On top of the robot's base a round connector plate closes the wiring well, and dust and splashes (IP54) must stay out under it. One joint per robot, 150 a year.

From the well's centre: the well is 116 mm across, and the recess round it is 154 mm across and 3 mm deep. The connector plate is 152 mm across and 3 mm thick, and may stand about 1 mm proud of the recess. Six M4 screws hold it on a 139 mm circle, at 30° and every 60° on. The recess floor is also broken by six counterbores, 8 mm across, on a 132 mm circle, at 55° and every 60° on. They hold other screws, clamped tight, with their heads below the floor. The plate has its own earth wire, so it needn't touch the base.

The seal has to run outside the counterbores, which reach out to 70 mm radius. I take the ring out to the connector plate's own edge, 76 mm, so a 6 mm band lies beyond them. The M4 holes cut into that band, but 4.25 mm of unbroken rubber remains outside every hole.

It is cut by laser from 1 mm EPDM sheet, which stands weather and needs no tool at this quantity. Tightened to 0.8 mm, it leaves the plate 0.8 mm proud. The bore is 126 mm, which keeps the rubber clear of the well's edge.

The six holes are 4.5 mm for the M4 screws. The recess's rim, 1 mm outside the ring, keeps it roughly in place while the plate is lowered on.

The model, in OpenSCAD:

```openscad
// Ring gasket.

$fn = 192;

CLEAR_4 = 4.5;
GASKET_T = 1;
RING_GASKET_BORE = 126;
WELL_PCD = 139;
WELL_SCREWS = 6;
WELL_TURN = 30;
CONNECTOR_PLATE_D = 152;

// Places the children evenly on a circle.
module circle_of(diameter, count, start = 0) {
    for (k = [0 : count - 1])
        rotate(start + 360 * k / count)
            translate([diameter / 2, 0])
                children();
}

linear_extrude(GASKET_T)
    difference() {
        circle(d = CONNECTOR_PLATE_D);
        circle(d = RING_GASKET_BORE);
        circle_of(WELL_PCD, WELL_SCREWS, WELL_TURN)
            circle(d = CLEAR_4);
    }
```
